The front end of an electric cylinder needs closing, 60 times a year. Zero is the barrel's end face. The barrel is 150 mm square with 25 mm cut corners, has a 120 mm bore and four M12 threads at ±53.4 mm. A 100 mm rod passes through, guided by a pressed-in bush 108.08 mm outside and 150 mm long that must be greased from outside, through a hole 123 mm from its inner end, and wiped by a seal 114 mm outside and 8 mm wide. If the rod overruns, a buffer tube, 115 mm outside and 100.2 mm inside, must meet a stop 120 mm inside the barrel; it hits with up to 58 kN. Three switch slots, 6.5 mm wide and 7 mm deep, lie in the barrel's top face at 0 and ±22 mm, and switches have to slide out past this end.

The head is turned from 6061 bar, and its outline is then milled to the barrel's shape. A 119.8 mm spigot reaches 120 mm into the bore. It does two jobs: its end is the buffer's stop, and it houses most of the long bush, so only 55 mm stands outside the barrel.

The bush seat is 108 mm JS7, 0.08 mm under the bush so that it holds by its press, which leaves 5.9 mm of spigot wall. It ends 8 mm below the outer face, where a 114 mm seat takes the wiper. An overrun loads the four M12 screws with 58 / 4 = 14.5 kN each; their heads are sunk 13 mm.

The switch slots run on through the head, 8 mm wide so that a switch doesn't catch at the joint. An M10 × 1 grease port enters from the underside, 20 mm from the barrel's face.

The part in FreeCAD (millimetres):

```python
"""Cylinder head. The barrel's end face is z = 0; z points out of the barrel, and x to its top face."""

import math
import FreeCAD as App
import Part
from FreeCAD import Vector

STROKE = (0, 1100)  # from the parked length
RESERVE, CRUSH = 15, 40  # beyond the stroke up to the buffer, and what it gives to a rod that coasts in at top speed
EDGE = 1  # chamfer on turned edges
CLEAR = {3: 3.4, 4: 4.5, 6: 6.6, 8: 9, 10: 11, 12: 13.5, 16: 17.5, 20: 22}  # clearance holes
NIPPLE_D, NIPPLE_PITCH, NIPPLE_TAP = 10, 1, 9  # DIN 71412 A, M10 x 1


def circle(diameter, count, start=0):
    """Evenly spaced places on a bolt circle."""
    turns = [math.radians(start + 360 * k / count) for k in range(count)]
    return [(diameter / 2 * math.cos(a), diameter / 2 * math.sin(a)) for a in turns]


def both(*values):
    """Each value to both sides of the middle."""
    return sorted({way * v for v in values for way in (1, -1)})


BARREL_AT, BARREL_L, BARREL_W, BARREL_CUT = 830, 2110, 150, 25
SPIGOT_D = 119.8
SLOTS = both(0, 22)
SLOT_DEEP = 7
HEAD_SLOT_W = 8  # the slots run on through the head, so that a switch slides out
TIE_BOLTS = circle(151, 4, 45)
COUNTERBORE_D, COUNTERBORE_DEEP = 20, 13  # for M12
NUT_AT = 1065
NUT_FLANGE_T = 20
FRONT_BUFFER = (100.2, 115, 8 * CRUSH)  # bore, outside and length; 1.1 kJ and 58 kN at its crush, when it fills 83% of its room
PISTON_AT = NUT_AT + NUT_FLANGE_T
PISTON_L = 300
ROD_D = 100
ROD_AT = PISTON_AT + PISTON_L
HEAD_AT, HEAD_L = BARREL_AT + BARREL_L, 55
HEAD_SPIGOT_L = HEAD_AT - (ROD_AT + STROKE[1] + RESERVE + FRONT_BUFFER[2])
BUSH_D, BUSH_L, WIPER_D, WIPER_W = 108, 150, 114, 8
BUSH_GREASE_AT = 123
BUSH_AT = HEAD_L - WIPER_W - BUSH_L  # in the head
HEAD_SPIGOT = (-HEAD_SPIGOT_L, (SPIGOT_D, 0))
HEAD_INSIDE = (-HEAD_SPIGOT_L, (ROD_D + 2, BUSH_AT), (BUSH_D, HEAD_L - WIPER_W), (WIPER_D, HEAD_L))


def contour(steps, inside=False, ends=(True, True)):
    """The corners (radius, z) of a turned outside or bore; each edge that stands out is chamfered."""
    start, *steps = steps
    way, corners = 1 if inside else -1, []
    for k, (diameter, end) in enumerate(steps):
        cuts = []
        for other, free in ((k - 1, ends[0]), (k + 1, ends[1])):
            drop = way * (steps[other][0] - diameter) / 2 if 0 <= other < len(steps) else 4 * EDGE * free
            cuts.append(EDGE if drop >= 4 else EDGE / 2 if drop >= 2 else 0)
        r = diameter / 2
        corners += [(r + way * cuts[0], start), (r, start + cuts[0])] if cuts[0] else [(r, start)]
        corners += [(r, end - cuts[1]), (r + way * cuts[1], end)] if cuts[1] else [(r, end)]
        start = end
    return corners


def polygon(points):
    """The face inside a closed row of corners."""
    return Part.Face(Part.makePolygon([*points, points[0]]))


def to_axis(corners):
    """The face between a contour and the axis, to be revolved about z."""
    return polygon([Vector(r, 0, z) for r, z in [(0, corners[0][1]), *corners, (0, corners[-1][1])]])


def turned(steps, inside=False, ends=(True, True)):
    return to_axis(contour(steps, inside, ends)).revolve(Vector(0, 0, 0), Vector(0, 0, 1), 360)


def cut_square(width, cut):
    """The corners of a square whose corners are cut off."""
    a, b = width / 2, width / 2 - cut
    return [(a, -b), (a, b), (b, a), (-b, a), (-a, b), (-a, -b), (-b, -a), (b, -a)]


def drilled(shape, places, way, diameter, depth):
    """The shape with holes that go in from places on a face."""
    return shape.cut([Part.makeCylinder(diameter / 2, depth, place, way) for place in places])


head = polygon([Vector(x, y, 0) for x, y in cut_square(BARREL_W, BARREL_CUT)]).extrude(Vector(0, 0, HEAD_L))
head = head.fuse(turned(HEAD_SPIGOT, ends=(True, False))).removeSplitter()
head = head.cut(turned(HEAD_INSIDE, inside=True))

bolts = [Vector(x, y, HEAD_L) for x, y in TIE_BOLTS]
head = drilled(head, bolts, Vector(0, 0, -1), CLEAR[12], HEAD_L)
head = drilled(head, bolts, Vector(0, 0, -1), COUNTERBORE_D, COUNTERBORE_DEEP)

for y in SLOTS:
    corner = Vector(BARREL_W / 2 - SLOT_DEEP, y - HEAD_SLOT_W / 2, 0)
    head = head.cut(Part.makeBox(2 * SLOT_DEEP, HEAD_SLOT_W, HEAD_L, corner))

port = Vector(-BARREL_W / 2, 0, BUSH_AT + BUSH_GREASE_AT)
head = drilled(head, [port], Vector(1, 0, 0), NIPPLE_D, NIPPLE_TAP)
head = drilled(head, [port], Vector(1, 0, 0), NIPPLE_D - NIPPLE_PITCH, BARREL_W / 2)

result = head.removeSplitter()
Part.show(result)
```
